- It joins the left end of a hand exoskeleton's crossbar to a geared pivot at the tip of the swinging link.
- Datum: pivot axis; x forward, y up, depth from the face toward the link. All in mm.
- Pivot: a 4 mm pin. The slot for this piece is 4.4 deep, with a radius of 14.8.
- Drive gear, against the face: three bonded 3 mm dowels at radius 7.9, at 84°, 204° and 324° from x. A 3.2 mm timing pin must pass at the same radius, midway between them.
- Crossbar: 5 mm square, parallel to the pivot, centred at (−10.5, 24.5), its sides along x and y. It must come out by hand, released by an M4 stud from above at depth 7.
- Load: 1.44 Nm between bar and gear, reversing.
- Free room toward the middle: 14.
- Quantity: 200 a year.

The piece is thin where it turns in its slot and deep where it grips the bar. Milling both from one block of 7075 avoids a joint in the path of the fingers' load.

- The disc is 4 mm thick with a radius of 14.5 mm. Three pressed dowels take the torque: 1.44 Nm / (3 × 7.9 mm) = 61 N each.
- Three 9 mm windows between the dowels save mass and let the timing pin through.
- A neck rises to a head 12 × 11 mm and 12.5 mm deep. That depth keeps the bar square to the block, and the 5.1 mm opening lets it slide. A milling cutter can't leave the opening's sharp corners, so it is drilled and then broached through.
- Almost 4 mm of metal over the opening holds the M4 thread, more than five turns, and the stud presses the bar down.
- In the outline, the inner corners where the neck meets disc and head are rounded to 2.1 mm, as the load reverses there. The edge where the head steps up from the neck stays sharp. The stress there is low: 1.44 Nm on a section 12 mm wide and 4 mm thick gives 1440 / (4 × 12² / 6) = 15 MPa.

The model, in build123d:

```python
"""Bar block left."""

import math
from itertools import accumulate
from build123d import *

RIGHT, LEFT = -1, 1
LEAD_IN = 0.3
PIN_PRESS = 0.02  # the seat of an m6 dowel is reamed so much under its size
SUN_TEETH, IDLER_TEETH, ROLL_TEETH = 18, 24, 30
DOWEL_D = 3
DOWEL_CIRCLE = 7.9
DOWEL_ANGLES = (60, 180, 300)
DOWEL_SEAT = DOWEL_D - PIN_PRESS
ARM_ANGLE = 146
ARM_Y = 71.5
ARM_T = 6.5
POCKET_R = 2.1
COVER_Y = ARM_Y - ARM_T
GAP = 0.3  # between the layers of a hub
LINK_ANGLE = 16
LINK_T = 5.5
TIP_R = 14.5
LINK_Y = COVER_Y - GAP
TIP_PIN_D = 4
LID_Y = LINK_Y - LINK_T
BLOCK_TILT = 20
BLOCK_Y, BLOCK_T, BLOCK_W = LID_Y - 0.2, 4, 12.5
HEAD_REAR, HEAD_FRONT, HEAD_LOW, HEAD_TOP = -15.5, -3.5, 20, 31
NECK_REAR, NECK_FRONT = (-11, 9), (7, 12)
BLOCK_WINDOW_D, BLOCK_WINDOW_CIRCLE = 9, 8.5
BAR_AT, BAR, BAR_PLAY = (-10.5, 24.5), 5, 0.1
KNOB_Y = 52
BASE = (Align.CENTER, Align.CENTER, Align.MIN)


def polar(radius, angle, centre=(0, 0)):
    return centre[0] + radius * math.cos(math.radians(angle)), centre[1] + radius * math.sin(math.radians(angle))


def turned(point, angle, centre=(0, 0)):
    return polar(point[1], angle + 90, polar(point[0], angle, centre))


def meshed(phase, count, mate, line):
    """The angle of a tooth of the mate that lies along line from a gear with a tooth at phase."""
    return line + 180 + 180 / mate - (phase - line) * count / mate


def train(phase, counts, line):
    return list(accumulate(zip(counts, counts[1:]), lambda at, pair: meshed(at, *pair, line), initial=phase))


LINK_PHASES = train(ARM_ANGLE, (SUN_TEETH, IDLER_TEETH, IDLER_TEETH, ROLL_TEETH), LINK_ANGLE)
ROLL_PHASE = LINK_PHASES[-1]
GEAR_DOWELS = [polar(DOWEL_CIRCLE, angle) for angle in DOWEL_ANGLES]
BLOCK_DOWELS = [turned(at, ROLL_PHASE + BLOCK_TILT) for at in GEAR_DOWELS]
BLOCK_WINDOWS = [polar(BLOCK_WINDOW_CIRCLE, angle + 60 + ROLL_PHASE + BLOCK_TILT) for angle in DOWEL_ANGLES]


def holes(places, d, z0, z1, plane=Plane.XY):
    with Locations(plane.offset(z0)), Locations(*places):
        Cylinder(d / 2, z1 - z0, align=BASE, mode=Mode.SUBTRACT)


def sinks(places, d, z, way, down_to=1):
    """90 degree countersinks, d across, in the face at z; way is 1 where the metal lies above that face."""
    with Locations(*[(*at, z) for at in places]):
        Cone(d / 2, down_to / 2, (d - down_to) / 2, rotation=(0 if way > 0 else 180, 0, 0), align=BASE, mode=Mode.SUBTRACT)


def lead_ins(places, d, z, way):
    sinks(places, d + 2 * LEAD_IN, z, way, d)


def nearest(sketch, point):
    return sketch.vertices().sort_by_distance((*point, 0))[0]


def rounded(corners):
    """A polygon through (x, y, corner radius)."""
    with BuildSketch() as shape:
        Polygon(*[c[:2] for c in corners], align=None)
        for x, y, radius in corners:
            if radius:
                fillet(nearest(shape, (x, y)), radius)
    return shape.sketch


def handed(side):
    if side == RIGHT:
        mirror(about=Plane.XZ, mode=Mode.REPLACE)


def block_head():
    return rounded([(HEAD_REAR, HEAD_LOW, 0.5), (HEAD_FRONT, HEAD_LOW, 0.5), (HEAD_FRONT, HEAD_TOP, 0.5), (HEAD_REAR, HEAD_TOP, 0.5)])


def block_outline():
    with BuildSketch() as outline:
        Circle(TIP_R)
        Polygon(NECK_REAR, NECK_FRONT, (HEAD_FRONT, HEAD_LOW + 1), (HEAD_FRONT, HEAD_TOP - 1), (HEAD_REAR, HEAD_TOP - 1), (HEAD_REAR, HEAD_LOW - 1), align=None)
        add(block_head())
        fillet([v for v in outline.vertices() if v.Y > 1 and abs(math.hypot(v.X, v.Y) - TIP_R) < 0.01] + [nearest(outline, (HEAD_FRONT, HEAD_LOW + 1))], POCKET_R)
    return outline.sketch


side = LEFT

with BuildPart() as holder:
    extrude(block_outline(), BLOCK_T)
    extrude(block_head(), BLOCK_W)
    with Locations(BAR_AT):
        Box(BAR + BAR_PLAY, BAR + BAR_PLAY, BLOCK_W, align=BASE, mode=Mode.SUBTRACT)
    holes([(0, 0)], TIP_PIN_D + 0.05, 0, BLOCK_T)
    lead_ins([(0, 0)], TIP_PIN_D + 0.05, 0, 1)
    holes(BLOCK_DOWELS, DOWEL_SEAT, 0, BLOCK_T)
    holes(BLOCK_WINDOWS, BLOCK_WINDOW_D, 0, BLOCK_T)
    holes([(BLOCK_Y - KNOB_Y, BAR_AT[0])], 4, BAR_AT[1], HEAD_TOP, Plane.ZX)
    handed(side)

result = holder.part
```
